A 50.8 mm propeller on an indoor quadcopter needs a ring round it, carried from the motor's seat. Heights count from the arm's top face on the rotor axis. The blade tips run from 13.3 to 17.8 mm. The motor, up to 17 mm across, clamps the part to the arm with four M2 screws on a 9 mm circle and needs a 4.8 mm centre hole. The arm is 2.5 mm thick and has a slot, 7.65 × 1.85 mm, along its length through the axis. Below it lies a foot with a socket 7.9 × 1.5 mm and 1.4 mm deep, in line with the slot. Until the motor is fitted, this part must hold the foot on without glue. Neighbours begin 30.7 mm from the axis. A 13 N knock on the rim, sideways or downward, must not break it or bring it to the blades. 2,000 are made a year.

At 2,000 a year a simple two-plate mould pays, and polycarbonate takes knocks. The mould parts at the lip, with 1° of draft on ring, spokes and ribs. A disc gate in the centre hole fills the three spokes alike and is drilled out.

The bore is 54.6 mm, for a 1.9 mm gap at the tips. The wall is only 1.1 mm, so a flared lip, 59.3 mm across, stiffens it. Three spokes, 9.3 mm wide, are slotted to save mass and pass air. A 1.7 mm rib runs along each edge from just outside the motor and rises into the wall as a gusset. I estimate that 13 N sideways moves the bore in by 1.7 mm at mid-blade, which is close. Both knocks need a test.

Under the 2.3 mm hub, two keys, 7.4 mm over both and 1.6 mm wide, reach down 3.7 mm. They pass the arm and enter the socket by 1.2 mm, where 0.1 mm of interference grips the foot.

The part in build123d (millimetres):

```python
"""Duct."""

import math
from build123d import *

BOTTOM_THICK = 2.5
MOTOR_CIRCLE = 9
MOTOR_BORE = 4.8
M2_HOLE = 2.2
KEY_SPAN, KEY_WIDTH, KEY_GRIP, KEY_LEAD_IN = 7.4, 1.6, 1.2, 0.3
PROPELLER_D, TIP_GAP = 50.8, 1.9
DUCT_BORE = PROPELLER_D + 2 * TIP_GAP
DUCT_WALL = 1.1
DUCT_DRAFT = 1
DRAFT_SLOPE = math.tan(math.radians(DUCT_DRAFT))
DUCT_HEIGHT = 22
LIP_D, LIP_EDGE, LIP_LAND = 59.3, 1.4, 1.2
LIP_START, MOUTH_START = 18.6, 20.6  # where the flare begins, outside and inside
HUB_D, HUB_THICK, HUB_STEP, HUB_BLEND = 14.4, 2.3, 0.4, 1
EJECTOR_CIRCLE, EJECTOR_D, EJECTOR_DEPTH = 10, 3, 0.1  # four marks, sunk below the motor's seat
SPOKES, SPOKE_WIDTH, SPOKE_THICK, SPOKE_TIP_THICK = 3, 9.3, 2.2, 1.6
SPOKE_KNEE, SPOKE_RISE, KNEE_BLEND = 10, 6.8, 8
SPOKE_SLOT = (8.6, 22.6, 4.8)  # from, to, width
SKIRT_Z, SKIRT_WIDTH, RING_Z, SKIRT_RAMP, SKIRT_BLEND = 10.2, 21, 14.2, 1.9, 1.8
SPOKE_SLOPE = SPOKE_RISE / (DUCT_BORE / 2 + DUCT_WALL - SPOKE_KNEE)
TAB_BLEND = 0.8
RIB = [(8, SPOKE_THICK, 0), (10, 3.9, 4), (18.6, 6.6, 8), (27.4, 11.6, 0)]
RIB_THICK, RIB_ROOT = 1.7, 0.25


def nearest(sketch, x, y):
    return sketch.vertices().sort_by_distance((x, y, 0))[0]


def rounded(corners):
    """A polygon of (x, y, corner radius)."""
    with BuildSketch() as shape:
        with BuildLine():
            Polyline(*[(x, y) for x, y, _ in corners], close=True)
        make_face()
        for x, y, radius in corners:
            if radius:
                fillet(nearest(shape, x, y), radius)
    face = shape.face()
    return face if face.normal_at().Z > 0 else -face


def motor_holes():
    return PolarLocations(MOTOR_CIRCLE / 2, 4, start_angle=45)


def key_outline(oversize=0):
    """What lies round a duct's two keys."""
    with BuildSketch() as outline:
        SlotOverall(KEY_SPAN + oversize, KEY_WIDTH + oversize)
    return outline.sketch


def bore_radius(z):
    """The duct's bore, which opens upward by its draft."""
    return DUCT_BORE / 2 + (z - RING_Z) * DRAFT_SLOPE


def duct_section():
    """Hub, spoke, wall and bell mouth, as (radius, z)."""
    inner, outer = bore_radius, lambda z: bore_radius(z) + DUCT_WALL
    lip_under, lip_inside = (LIP_D / 2 - LIP_EDGE * DRAFT_SLOPE, DUCT_HEIGHT - LIP_EDGE), (LIP_D / 2 - LIP_LAND, DUCT_HEIGHT)
    corner_z = SPOKE_RISE + SPOKE_TIP_THICK - SPOKE_SLOPE * DUCT_WALL
    hub_foot = (HUB_D / 2 + HUB_STEP / 4, SPOKE_THICK)
    with BuildSketch() as section:
        with BuildLine():
            Polyline((outer(LIP_START), LIP_START), (outer(SPOKE_RISE), SPOKE_RISE), (SPOKE_KNEE, 0), (0, 0), (0, HUB_THICK), (HUB_D / 2 - HUB_STEP, HUB_THICK),
                     hub_foot, (SPOKE_KNEE, SPOKE_THICK), (inner(corner_z), corner_z), (inner(MOUTH_START), MOUTH_START))
            up = (DRAFT_SLOPE, 1)
            TangentArc((outer(LIP_START), LIP_START), lip_under, tangent=up)
            TangentArc((inner(MOUTH_START), MOUTH_START), lip_inside, tangent=up)
            Polyline(lip_under, (LIP_D / 2, DUCT_HEIGHT), lip_inside)
        make_face()
        fillet([nearest(section, SPOKE_KNEE, z) for z in (0, SPOKE_THICK)], KNEE_BLEND)
        fillet([nearest(section, inner(corner_z), corner_z), nearest(section, *hub_foot)], DUCT_WALL / 2)
    return section.sketch


def spoke_side(z):
    """Half the width of a spoke, which narrows downward by its draft."""
    return SPOKE_WIDTH / 2 - (SKIRT_Z - z) * DRAFT_SLOPE


def rib_inside(z):
    return spoke_side(0) - RIB_THICK + z * DRAFT_SLOPE


def duct_window():
    """What is open between the spoke on +X and the next, from the hub up to the ring's stepped edge."""
    side, far = SPOKE_WIDTH / 2, LIP_D
    edge = [(spoke_side(-1), -1, 0), (side, SKIRT_Z, TAB_BLEND), (SKIRT_WIDTH / 2, SKIRT_Z, SKIRT_BLEND),
            (SKIRT_WIDTH / 2 + SKIRT_RAMP, RING_Z, SKIRT_BLEND), (far, RING_Z, 0), (far, -1, 0)]
    with BuildPart() as window:
        with BuildSketch(Plane.YZ):
            add(rounded(edge))
        extrude(amount=far)
        middle = Plane.XZ.rotated((0, 0, 180 / SPOKES))
        split(bisect_by=middle)
        mirror(about=middle)
        Cylinder(HUB_D / 2, 2 * DUCT_HEIGHT, mode=Mode.SUBTRACT)
        corner = Vector(math.sqrt((HUB_D / 2) ** 2 - side**2), side, HUB_THICK)
        fillet([window.edges().sort_by_distance(point)[0] for point in (corner, Vector(corner.X, -side, HUB_THICK).rotate(Axis.Z, 360 / SPOKES))], HUB_BLEND)
    return window.part


def rib_profile():
    """From a rib's crest down into the spoke."""
    sunk = SPOKE_TIP_THICK / 2
    return rounded([(RIB[0][0], sunk, 0), *RIB, (RIB[-1][0], SPOKE_RISE + sunk, 0), (SPOKE_KNEE, sunk, 0)])


def duct_ribs():
    """The two ribs of the spoke on +X, flush with its sides."""
    with BuildPart() as ribs:
        with BuildSketch(Plane.XZ):
            add(rib_profile())
        extrude(amount=SPOKE_WIDTH, both=True)
        with BuildSketch(Plane.YZ):
            add(rounded([(rib_inside(0), 0, 0), (spoke_side(0), 0, 0), (spoke_side(RING_Z), RING_Z, 0), (rib_inside(RING_Z), RING_Z, 0)]))
            mirror(about=Plane.YZ)
        extrude(amount=LIP_D, mode=Mode.INTERSECT)
    return ribs.part


def duct_keys():
    with BuildPart() as keys:
        with BuildSketch():
            add(key_outline())
        extrude(amount=-(BOTTOM_THICK + KEY_GRIP))
        chamfer(keys.edges().group_by(Axis.Z)[0], KEY_LEAD_IN)
    return keys.part


window, pair, keys = duct_window(), duct_ribs(), duct_keys()
with BuildPart() as duct:
    with BuildSketch(Plane.XZ):
        add(duct_section())
    revolve(axis=Axis.Z)
    with PolarLocations(0, SPOKES):
        add(window, mode=Mode.SUBTRACT)
        shell = duct.part
        ribs = add(pair)
    in_channel = lambda edge: any(abs(edge.center().rotate(Axis.Z, turn).Y) < rib_inside(RING_Z) for turn in range(0, 360, 360 // SPOKES))
    fillet(new_edges(shell, ribs, combined=duct.part).filter_by(in_channel), RIB_ROOT)
    add(keys)
    with BuildSketch():
        start, end, width = SPOKE_SLOT
        with PolarLocations((start + end) / 2, SPOKES):
            SlotOverall(end - start, width)
        Circle(MOTOR_BORE / 2)
        with motor_holes():
            Circle(M2_HOLE / 2)
    extrude(amount=SKIRT_Z, both=True, mode=Mode.SUBTRACT)
    with BuildSketch(Plane.XY.offset(HUB_THICK)):
        with PolarLocations(EJECTOR_CIRCLE / 2, 4):
            Circle(EJECTOR_D / 2)
    extrude(amount=-EJECTOR_DEPTH, mode=Mode.SUBTRACT)

result = duct.part
```
